Drones in our rental fleet land on two skids made of 10 mm tube. I want a soft cover for each half of a skid, so that only the cover touches the ground.

Along the tube, measured from the skid's middle, a hard leg fitting ends at 22 mm and a plastic end cap begins at 125 mm. The fitting has a radius of 7.25 mm about the tube's axis, the cap 6 mm, and both must stay off flat ground. The tube's axis is to stand 11 mm above the floor. A bad landing can put 27 N on a single cover. It should stay put without glue and be replaceable by hand once the cap is off. Wet grass, grit, -10 to 40 °C. We use 12,000 a year.

The tube's axis stands 11 mm high, so the sleeve is 22 mm across. With no load on it, that keeps the leg fitting 3.75 mm and the cap 5 mm off the floor. At 102 mm it fills the 103 mm between them, and so spreads the landing load as far as it can.

Foam is soft and light, and it stretches: the bore is 9.2 mm for a 10 mm tube, so the sleeve grips without glue and slides off once the cap is gone. It is foamed in a shut mould round a mandrel, which draws out first.

The foam must be closed-cell, or wet grass soaks it, and it must be firm enough for a bad landing. Grooves and rounded ends leave 81 mm of the length on the ground; over the tube's 10 mm width, 27 N then presses with 33 kPa. The fitting touches once the 6 mm of foam under the tube is squashed by 3.75 mm. So order a foam that takes at least 50 kPa at 50% compression, which is 3 mm here, at 40 °C too.

Five grooves, 3.6 mm wide and 17 apart, go down to 17 mm diameter. They still leave 3.9 mm of foam over the bore. The outer end edges are rounded to 1.5 mm.

The part in CadQuery (millimetres):

```python
"""Foam sleeve. The tube's axis is z; z = 0 is the sleeve's inner end, 22.5 mm from the skid's middle."""

import cadquery as cq

SLEEVE_D = 22
SLEEVE_L = 102
SLEEVE_EDGE_R = 1.5
SLEEVE_GROOVES, SLEEVE_PITCH, SLEEVE_GROOVE_W, SLEEVE_GROOVE_D = 5, 17, 3.6, 17
SLEEVE_BORE = 9.2

sleeve = (
    cq.Workplane("XY")
    .circle(SLEEVE_D / 2)
    .extrude(SLEEVE_L)
    .faces("<Z or >Z")
    .edges()
    .fillet(SLEEVE_EDGE_R)
    .faces(">Z")
    .workplane()
    .hole(SLEEVE_BORE)
)

groove_x = (SLEEVE_GROOVE_D + SLEEVE_D) / 2
groove_zs = [SLEEVE_L / 2 + (i - (SLEEVE_GROOVES - 1) / 2) * SLEEVE_PITCH for i in range(SLEEVE_GROOVES)]
grooves = (
    cq.Workplane("XZ")
    .pushPoints([(groove_x, z) for z in groove_zs])
    .slot2D(SLEEVE_D, SLEEVE_GROOVE_W)
    .revolve(360, (0, 0, 0), (0, 1, 0))
)

result = sleeve.cut(grooves)
```
